Design the crosspiece on top of a snow plough robot's lamp mast. It carries two work lamps and a radio antenna.

The mast is a 40 mm square steel post, to which your part is joined for good. Measure sideways from its axis. The lamps sit 119 mm to the left and right, in line with the post. Each weighs 0.44 kg and stands on a bracket with a foot 28 × 29 mm, held by one M8 bolt and nut. The antenna goes at the back, 80 mm to the left, with its whip hanging down. It has an M6 stud 12 mm long, with a lock nut 7 mm high.

The machine has no springs: allow five times the lamps' weight. Snow and salt water must not collect, and a dealer must reach every nut with a spanner. We need 300 a year.

Five times 0.44 kg is 21.6 N on each lamp, 99 mm out from the post's side: only 2.1 N m. Stiffness and access matter more than strength, so I fold a channel from 3 mm S235, laser-cut first and powder coated after welding.

The channel opens downward. Water runs out, and the lock nuts stay within reach from below. It is 52 mm wide outside and 46 mm inside, so the 40 mm post enters with 3 mm on each side and can be welded to the web. The flanges are 25 mm deep.

The length of 296 mm leaves 29 mm beyond each lamp bolt, twice what the bracket's foot needs. Two 9 mm holes in the web take the lamps. A 6.6 mm hole in the rear flange, 17 mm below the top, takes the antenna: 3 mm of sheet and a 7 mm nut fit on its 12 mm stud.

The part in CadQuery (millimetres):

```python
"""Lamp bar."""

import cadquery as cq

CLEAR = {3: 3.4, 4: 4.5, 5: 5.5, 6: 6.6, 8: 9, 10: 11}  # clearance holes, ISO 273
MAST_TOP = 657
BAR, BAR_T = (52, 296, 25), 3
ANTENNA_Y = 80
ANTENNA_Z = 640
LAMP_Y = 119

inside = (
    cq.Workplane("XY", origin=(0, 0, -BAR[2]))
    .box(BAR[0] - 2 * BAR_T, BAR[1], BAR[2] - BAR_T, centered=(True, True, False))
    .edges("|Y and >Z")
    .fillet(BAR_T)
)

antenna_hole = (
    cq.Workplane("YZ", origin=(-BAR[0] / 2, 0, 0))
    .center(ANTENNA_Y, ANTENNA_Z - MAST_TOP)
    .circle(CLEAR[6] / 2)
    .extrude(BAR_T)
)

bar = (
    cq.Workplane("XY", origin=(0, 0, -BAR[2]))
    .box(*BAR, centered=(True, True, False))
    .edges("|Y and >Z")
    .fillet(2 * BAR_T)
    .cut(inside)
    .faces(">Z")
    .workplane(origin=(0, 0, 0))
    .pushPoints([(0, -LAMP_Y), (0, LAMP_Y)])
    .hole(CLEAR[8])
    .cut(antenna_hole)
)

result = bar
```
